Design the upright fin of a towed underwater vehicle. It keeps the vehicle on course at up to 4 knots and carries a tailplane and, at its top, a float.

Positions are x aft from the nose and z up from the deck it stands on.

- Two stern plates grip it, each 140 mm high and centred at z 290. M6 bolts at x 940 and 962, z 235 and 345. Two M6 earthing bolts at x 951, z 270 and 310, need bare metal: their nuts bear on the fin itself through 20 mm windows in the plates, to starboard at z 270 and to port at z 310.
- It rises through a slot in the hull's top, at z 396 to 410. The slot is 10 mm wide and starts at x 976.
- Tailplane: M6 pivot at x 1002, z 474, and M6 clamp bolt at x 1059, z 464.
- Float bracket: M6 at x 993, z 537 and x 1045, z 527. The underside of its curved strip falls from z 576 at x 978 to z 537 at x 1083. Two M4 screw heads stand 4 mm out from that underside, at x 1018 and 1071.

Slipping sideways, the float pushes with about 100 N at z 617. Sea water, five a year.

Everything here bolts to two flat faces, so the fin is one flat plate: 8 mm 6061-T6, milled to outline. It passes the 10 mm slot with 1 mm a side.

The blade has a 105 mm chord, from x 978 to 1083, and reaches from z 6, just off the deck, up to the float bracket. Its top follows the curved strip at a distance of 5 mm, so it clears the screw heads there by 1 mm.

A tab 53 mm long and 150 mm high runs forward between the stern plates, a little taller than they are.

The float's push bends the blade most just above the tab, at z 365. That is 100 × 252 / 1,120 mm³ = 23 MPa, slightly more with the edges rounded.

The edges have a 3 mm radius on both faces for the flow. All ten holes are 6.6 mm. The fin is hard anodised, with the seats of the earthing nuts masked.

CAD program (OpenSCAD, mm):

```openscad
// Fin, drawn lying on its starboard face: x aft from the nose, y the height above the deck, z through its thickness.

$fn = 96;

SIDES = [-1, 1];
CLEAR_6 = 6.6;
AXIS_Z = 290;  // the height of the stern plates' centre
STERN_ROWS = [-55, 55];
STERN_BOND_Z = 20;
FIN_X0 = 978;
FIN_X1 = 1083;
FIN_Z0 = 6;
FIN_T = 8;
FIN_EDGE = 3;
FIN_R = 6;
ROOT_X = 925;
ROOT_H = 150;
FIN_BOLT_X = [940, 962];
TAIL_PIVOT = [1002, 474];
TAIL_DOWN = 10;
TAIL_CLAMP_R = 58;
CHEEK_BOLTS = [[993, 537], [1045, 527]];
HEAD_GAP = 5;
FLOAT_NOSE = [974, 617];
FLOAT_DIP = 2;
// arcs of the float's outline: turn, radius
FLOAT_CAP = [-62, 55];
FLOAT_SHOULDER = [-28, 190];
FLOAT_FLAT = 4;
SPINE_T = 4;
SPINE_LEAD = 28;
EPS = 1;

function polar(length, angle) = length * [cos(angle), sin(angle)];

// From the float's frame, where y points down to its keel, to the fin's
function keel(p) = FLOAT_NOSE + [
    p.x * cos(FLOAT_DIP) - p.y * sin(FLOAT_DIP),
    -p.x * sin(FLOAT_DIP) - p.y * cos(FLOAT_DIP)
];

FIN_BOND_X = (FIN_BOLT_X[0] + FIN_BOLT_X[1]) / 2;
SPINE_HEADING = 90 + FLOAT_CAP[0];
SPINE_START = [FLOAT_CAP[1], 0] - polar(FLOAT_CAP[1], FLOAT_CAP[0])
    + polar(FLOAT_FLAT - SPINE_LEAD, SPINE_HEADING);

// The head runs HEAD_GAP below the underside of the spine, the bracket's curved strip: a line, then an arc
HEAD_START = keel(SPINE_START - polar(SPINE_LEAD, SPINE_HEADING)
    + polar(SPINE_T + HEAD_GAP, SPINE_HEADING + 90));
HEAD_HEADING = -SPINE_HEADING - FLOAT_DIP;
HEAD_R = FLOAT_SHOULDER[1] + SPINE_T + HEAD_GAP;
HEAD_CENTRE = HEAD_START + polar(2 * SPINE_LEAD, HEAD_HEADING) + polar(HEAD_R, HEAD_HEADING + 90);

// Centres of the head's two rounded corners
FRONT_X = FIN_X0 + FIN_R;
FRONT = [FRONT_X, HEAD_START.y + (FRONT_X - HEAD_START.x) * tan(HEAD_HEADING) - FIN_R / cos(HEAD_HEADING)];
REAR_X = FIN_X1 - FIN_R;
REAR = [REAR_X, HEAD_CENTRE.y - sqrt(pow(HEAD_R + FIN_R, 2) - pow(HEAD_CENTRE.x - REAR_X, 2))];
REAR_TURN = atan2(HEAD_CENTRE.y - REAR.y, HEAD_CENTRE.x - REAR.x);

ROOT_Z0 = AXIS_Z - ROOT_H / 2;
ROOT_Z1 = AXIS_Z + ROOT_H / 2;

TAIL_BOLTS = [TAIL_PIVOT, TAIL_PIVOT + polar(TAIL_CLAMP_R, -TAIL_DOWN)];
ROOT_BOLTS = [for (x = FIN_BOLT_X, z = STERN_ROWS) [x, AXIS_Z + z]];
FIN_BONDS = [for (s = SIDES) [FIN_BOND_X, AXIS_Z + s * STERN_BOND_Z]];

// The outline's arcs, counterclockwise, with straight edges between them: centre, radius, from, to, first step.
// Hollow arcs turn backwards; the first step is 1 where an arc starts on the end of the one before.
FIN_ARCS = [
    [[FIN_X0 + FIN_R, FIN_Z0 + FIN_R], FIN_R, 180, 270, 0],
    [[FIN_X1 - FIN_R, FIN_Z0 + FIN_R], FIN_R, 270, 360, 0],
    [REAR, FIN_R, 0, REAR_TURN, 0],
    [HEAD_CENTRE, HEAD_R, REAR_TURN - 180, HEAD_HEADING - 90, 1],
    [FRONT, FIN_R, HEAD_HEADING + 90, 180, 0],
    [[FIN_X0 - FIN_R, ROOT_Z1 + FIN_R], FIN_R, 0, -90, 0],
    [[ROOT_X + FIN_R, ROOT_Z1 - FIN_R], FIN_R, 90, 180, 0],
    [[ROOT_X + FIN_R, ROOT_Z0 + FIN_R], FIN_R, 180, 270, 0],
    [[FIN_X0 - FIN_R, ROOT_Z0 - FIN_R], FIN_R, 90, 0, 0]
];
ARC_STEPS = $fn / 6;
EDGE_STEPS = $fn / 12;

function fin_outline(inset) = [
    for (a = FIN_ARCS, i = [a[4] : ARC_STEPS])
        a[0] + polar(a[1] - sign(a[3] - a[2]) * inset, a[2] + (a[3] - a[2]) * i / ARC_STEPS)
];

// The plate with both rims rounded, as a stack of outlines
module fin_plate() {
    levels = [
        for (i = [0 : EDGE_STEPS])
            let (a = 90 * i / EDGE_STEPS)
            [FIN_EDGE * (1 - sin(a)), FIN_EDGE * (1 - cos(a))],
        for (i = [0 : EDGE_STEPS])
            let (a = 90 * i / EDGE_STEPS)
            [FIN_EDGE * (1 - cos(a)), FIN_T - FIN_EDGE * (1 - sin(a))]
    ];
    n = len(fin_outline(0));
    top = (len(levels) - 1) * n;

    polyhedron(
        points = [for (l = levels, p = fin_outline(l[0])) [p.x, p.y, l[1]]],
        faces = [
            [for (i = [0 : n - 1]) i],
            [for (i = [n - 1 : -1 : 0]) top + i],
            for (k = [0 : len(levels) - 2], i = [0 : n - 1])
                [k * n + i, (k + 1) * n + i, (k + 1) * n + (i + 1) % n],
            for (k = [0 : len(levels) - 2], i = [0 : n - 1])
                [k * n + i, (k + 1) * n + (i + 1) % n, k * n + (i + 1) % n]
        ],
        convexity = 6
    );
}

difference() {
    fin_plate();
    for (p = concat(ROOT_BOLTS, FIN_BONDS, CHEEK_BOLTS, TAIL_BOLTS))
        translate([p.x, p.y, -EPS])
            cylinder(d = CLEAR_6, h = FIN_T + 2 * EPS);
}
```
